The shield closes the front of a motor frame, holds the bearing that fixes the shaft, and carries an iron pump head. From the frame's end face outward: frame bore 80 H7, with M5 threads on 46 mm radius at 30°, 150° and 270°; 6201 bearing, 32 mm outside, from 2 to 12 mm; pump plate at 15 mm, with a centring bore of 28 H7, 2.2 mm deep, and M5 screws on 34 mm radius at 90°, 210° and 330°. A clamp plate behind the bearing has M4 threads on 21 mm radius at 30°, 150° and 270°. The bearing loads the shield with 143 N. The space between the bearing and the pump's shaft seal must stay at room pressure. 3,000 a year.

Three things must share an axis here, the frame's bore, the bearing and the pump. The first two are reached from the inner side, so spigot (79.99 mm, 3 mm long) and bearing seat are turned in one chucking. The pilot for the pump is on the outer side, and is turned in a second one, located on the spigot.

The blank is die cast in A380 as a shallow cup with a 3 mm web, a hub round the bearing and three lugs for the frame screws. Six bosses inside carry the threads for the pump and the holes for the clamp plate. Those holes are countersunk 1 mm below the face, so that no screw head holds the pump plate off.

A 27.99 mm pilot, 2 mm long, centres the pump. A lip of 24 mm bore stops the bearing's outer ring without touching the inner one. A groove 3 mm wide and 1 mm deep runs from the shaft hole through the pilot to the rim and lets room air in between seal and bearing.

CAD program (FreeCAD, mm):

```python
"""Front shield."""

import math
import FreeCAD as App
import Part
from FreeCAD import Vector

FRAME_BORE = 80
LUG_R = 46
LUG_START = 30
LUG_W = 10
LUG_T = 6
FRONT_DEPTH = 15
SPIGOT_D = FRAME_BORE - 0.01
SPIGOT_L = 3
HUB_FACE = 2.3
LIP_D = 24
BEARING_OD = 32
BEARING_W = 10
BEARING_AT = 2
FRONT_SEAT = BEARING_AT + BEARING_W
RETAINER_R = 21
RETAINER_SINK = 1
MOUNT_R = 34
MOUNT_START = 90
PILOT_D = 28
PILOT_L = 2
PILOT_PLAY = 0.01
BREATHER_W, BREATHER_DEPTH, BREATHER_ANGLE = 3, 1, -60  # keeps room pressure between seal and bearing
Z_AXIS = Vector(0, 0, 1)


def polar(r, angle):
    return r * math.cos(math.radians(angle)), r * math.sin(math.radians(angle))


def three(r, start):
    return [polar(r, start + 120 * k) for k in range(3)]


def profile(points):
    """A closed face in the XZ plane through the points; a third number rounds that corner."""
    corners = [Vector(p[0], 0, p[1]) for p in points]
    path = []
    for i, p in enumerate(points):
        corner = corners[i]
        if len(p) == 3:
            radius = p[2]
            back = (corners[i - 1] - corner).normalize()
            ahead = (corners[(i + 1) % len(corners)] - corner).normalize()
            half = back.getAngle(ahead) / 2
            inward = (back + ahead).normalize()
            setback = radius / math.tan(half)
            path.append((corner + back * setback,
                         corner + inward * (radius / math.sin(half) - radius),
                         corner + ahead * setback))
        else:
            path.append((corner,))
    edges = []
    for i, stop in enumerate(path):
        edges.append(Part.LineSegment(path[i - 1][-1], stop[0]).toShape())
        if len(stop) == 3:
            edges.append(Part.Arc(*stop).toShape())
    return Part.Face(Part.Wire(edges))


def slot(x1, x2, r, z):
    """A slot outline of end radius r at height z, with its end centres at x1 and x2."""
    return Part.Wire([
        Part.LineSegment(Vector(x1, -r, z), Vector(x2, -r, z)).toShape(),
        Part.Arc(Vector(x2, -r, z), Vector(x2 + r, 0, z), Vector(x2, r, z)).toShape(),
        Part.LineSegment(Vector(x2, r, z), Vector(x1, r, z)).toShape(),
        Part.Arc(Vector(x1, r, z), Vector(x1 - r, 0, z), Vector(x1, -r, z)).toShape(),
    ])


def rectangle(x1, x2, y, z):
    """A rectangular outline from x1 to x2 and -y to y at height z."""
    return Part.makePolygon([Vector(x1, -y, z), Vector(x2, -y, z), Vector(x2, y, z), Vector(x1, y, z), Vector(x1, -y, z)])


def rim(part, d, z):
    """The circular edges of diameter d at height z."""
    return [e for e in part.Edges if isinstance(e.Curve, Part.Circle)
            and abs(2 * e.Curve.Radius - d) < 0.005 and abs(e.Curve.Center.z - z) < 0.005]


def shield_casting(depth, seat, lip, stock):
    """A cup with a spigot, a bearing hub and three lugs. Faces with stock take draft."""
    cup = profile([(lip / 2 + 0.2, depth), (40.5, depth), (40.8, LUG_T, 0.8), (44.3, LUG_T, 1), (44.5, -stock),
                   (SPIGOT_D / 2 + 1.4 * stock, -stock), (SPIGOT_D / 2 + stock, -SPIGOT_L), (38, -SPIGOT_L), (37.3, FRONT_SEAT, 1.5),
                   (20.2, FRONT_SEAT, 1.5), (19.5, HUB_FACE - stock), (BEARING_OD / 2 - 0.6 * stock, HUB_FACE - stock),
                   (BEARING_OD / 2 - 1.6 * stock, seat - stock), (lip / 2, seat - stock)]).revolve(Vector(), Z_AXIS, 360)
    draft = (LUG_T + stock) * math.tan(math.radians(2))
    lug = Part.makeLoft([slot(LUG_R - 2, LUG_R, LUG_W / 2, -stock),
                         slot(LUG_R - 2, LUG_R, LUG_W / 2 - draft, LUG_T)], True, True)
    lugs = [lug.rotated(Vector(), Z_AXIS, LUG_START + 120 * k) for k in range(3)]
    return cup.multiFuse(lugs).removeSplitter()


def front_shield_casting(stock=0):
    casting = shield_casting(FRONT_DEPTH + stock, FRONT_SEAT, LIP_D, stock)

    # screw bosses
    boss_l = FRONT_SEAT + 0.5 - HUB_FACE
    boss_end = 4.7 - boss_l * math.tan(math.radians(3))
    bosses = [Part.makeCone(4.7, boss_end, boss_l, Vector(x, y, FRONT_SEAT + 0.5), Vector(0, 0, -1))
              for x, y in three(MOUNT_R, MOUNT_START) + three(RETAINER_R, LUG_START)]
    casting = casting.multiFuse(bosses).removeSplitter()

    # pilot and breather groove
    face, top = FRONT_DEPTH + stock, FRONT_DEPTH + PILOT_L
    pilot = profile([(LIP_D / 2 + 0.2, face), ((PILOT_D - PILOT_PLAY) / 2 + 1.2 * stock, face),
                     ((PILOT_D - PILOT_PLAY) / 2 + stock, top), (LIP_D / 2 + 0.35, top)]).revolve(Vector(), Z_AXIS, 360)
    casting = casting.fuse(pilot).removeSplitter()
    flare = (BREATHER_DEPTH + PILOT_L) * math.tan(math.radians(10))
    groove = Part.makeLoft([rectangle(0, LUG_R, BREATHER_W / 2, FRONT_DEPTH - BREATHER_DEPTH),
                            rectangle(-flare, LUG_R + flare, BREATHER_W / 2 + flare, top)], True, True)
    return casting.cut(groove.rotated(Vector(), Z_AXIS, BREATHER_ANGLE))


part = front_shield_casting()
part = part.makeChamfer(0.5, rim(part, SPIGOT_D, -SPIGOT_L) + rim(part, BEARING_OD, HUB_FACE))

holes = [Part.makeCylinder(5.5 / 2, LUG_T + 2, Vector(x, y, -1)) for x, y in three(LUG_R, LUG_START)]
holes += [Part.makeCylinder(5 / 2, FRONT_DEPTH, Vector(x, y, 0)) for x, y in three(MOUNT_R, MOUNT_START)]
sink_r = 9 / 2 + RETAINER_SINK
for x, y in three(RETAINER_R, LUG_START):
    holes.append(Part.makeCylinder(4.5 / 2, FRONT_DEPTH, Vector(x, y, 0)))
    holes.append(Part.makeCone(sink_r, 0, sink_r, Vector(x, y, FRONT_DEPTH), Vector(0, 0, -1)))

result = part.cut(holes)
Part.show(result)
```
